- Joins a robot hand's forearm to the robot's flange. It goes on the robot first, the hand second.
- Datum: the flange's axis, with y toward the back of the hand.
- Robot side, ISO 9409-1-50-4-M6: four M6 threads at 45 degrees on a 50 mm circle, a 31.5 mm recess, and a 6 mm dowel on the same circle at -y.
- Hand side: a flat base 6 mm thick with a 31.5 mm bore on the axis. M4 x 12 screws come through it at (±42, -35) and (±39, 27.5). Over each M6 screw it has an 11 mm through hole.
- Load: 30 N m of bending, in any direction.
- Room: 10 mm between the two faces. Mass: 70 g at most.
- Dry, indoors. 100 a year.

The two bolt patterns don't overlap, so the shape is a 63 mm disc for the robot's screws with four arms out to the hand's. A 31.47 mm spigot, 3 mm high, stands on each side and centres both neighbours. A 26 mm bore takes out weight and leaves a 2.7 mm wall.

The plate is 6 mm thick, which gives the M4 screws 6 mm of thread. The M6 heads sink 2 mm and stand 4 mm proud, inside the base's 11 mm holes.

30 N m puts 30,000 / (2 x 62.5) = 240 N on a screw when it acts front to back, about 190 N when it acts sideways, and so √(240² + 190²) = 306 N diagonally. The longest arm reaches 23 mm past the disc and is 10 x 6 mm: 306 x 23 / 60 = 117 MPa. 6061-T6 yields at about 240, so a dearer alloy gains nothing. The arms meet the disc in 6.5 mm radii.

It is milled from plate and anodised, at about 21.1 cm³ x 2.7 = 57 g.

The part in CadQuery (millimetres):

```python
"""Arm adapter. One spigot centres it on the robot, the other centres the hand.

The origin is the hand's wrist centre, with z toward the hand: the flange's axis lies at x = 0, y = -10, the hand's base on z = -238 and the robot's face on z = -244.
"""

import math
import cadquery as cq

LEAD_IN = 0.3
FLANGE_TOP = -232
FLANGE_T = 6
ISO_Y, ISO_CIRCLE, ISO_PILOT, ISO_FACE, ISO_DOWEL, ISO_HEAD = -10, 50, 31.5, 63, 6, 11
ADAPTER_T, ADAPTER_BORE, ADAPTER_SINK, SPIGOT_H, SPIGOT_PLAY = 6, 26, 2, 3, 0.03
MOUNT_SCREWS, MOUNT_EAR_R = [(side * x, y) for side in (-1, 1) for x, y in ((42, -45), (39, 17.5))], 5
MOUNT_THREAD = 4
ISO_CLEARANCE = 6.6

FLANGE_FACE = FLANGE_TOP - FLANGE_T

r, low, high = (ISO_PILOT - SPIGOT_PLAY) / 2, FLANGE_FACE - ADAPTER_T - SPIGOT_H, FLANGE_FACE + SPIGOT_H

top = cq.Workplane("XY", origin=(0, 0, FLANGE_FACE))
axis = cq.Workplane("XY", origin=(0, ISO_Y, FLANGE_FACE))
dowel = cq.Workplane(
    cq.Plane(
        origin=(0, ISO_Y - ISO_CIRCLE / 2, FLANGE_FACE - ADAPTER_T),
        xDir=(1, 0, 0),
        normal=(0, 0, -1),
    )
)

plate = axis.circle(ISO_FACE / 2).extrude(-ADAPTER_T)

# From the robot's axis to each of the four screws that hold the hand on its adapter.
for x, y in MOUNT_SCREWS:
    arm = (
        cq.Workplane("XY", origin=(x / 2, (y + ISO_Y) / 2, FLANGE_FACE))
        .slot2D(
            math.hypot(x, y - ISO_Y) + 2 * MOUNT_EAR_R,
            2 * MOUNT_EAR_R,
            math.degrees(math.atan2(y - ISO_Y, x)),
        )
        .extrude(-ADAPTER_T)
    )
    plate = plate.union(arm)

# The sharp inside corners of the outline, where the arms leave the round face.
plate = (
    plate.edges("|Z")
    .edges(cq.selectors.BoxSelector((-30, -60, low), (30, 30, high)))
    .fillet(6.5)
)

spigot = (
    cq.Workplane("XY", origin=(0, ISO_Y, low))
    .circle(r)
    .extrude(high - low)
    .edges("%CIRCLE")
    .chamfer(LEAD_IN)
)

result = (
    plate.union(spigot)
    .faces(">Z")
    .workplane(origin=(0, ISO_Y, 0))
    .hole(ADAPTER_BORE)
    .copyWorkplane(axis)
    .polarArray(ISO_CIRCLE / 2, 45, 360, 4)
    .cboreHole(ISO_CLEARANCE, ISO_HEAD, ADAPTER_SINK)
    .copyWorkplane(top)
    .pushPoints(MOUNT_SCREWS)
    .hole(MOUNT_THREAD)
    .copyWorkplane(dowel)
    .pushPoints([(0, 0)])
    .cskHole(ISO_DOWEL, ISO_DOWEL + 2 * LEAD_IN, 90)
)
```
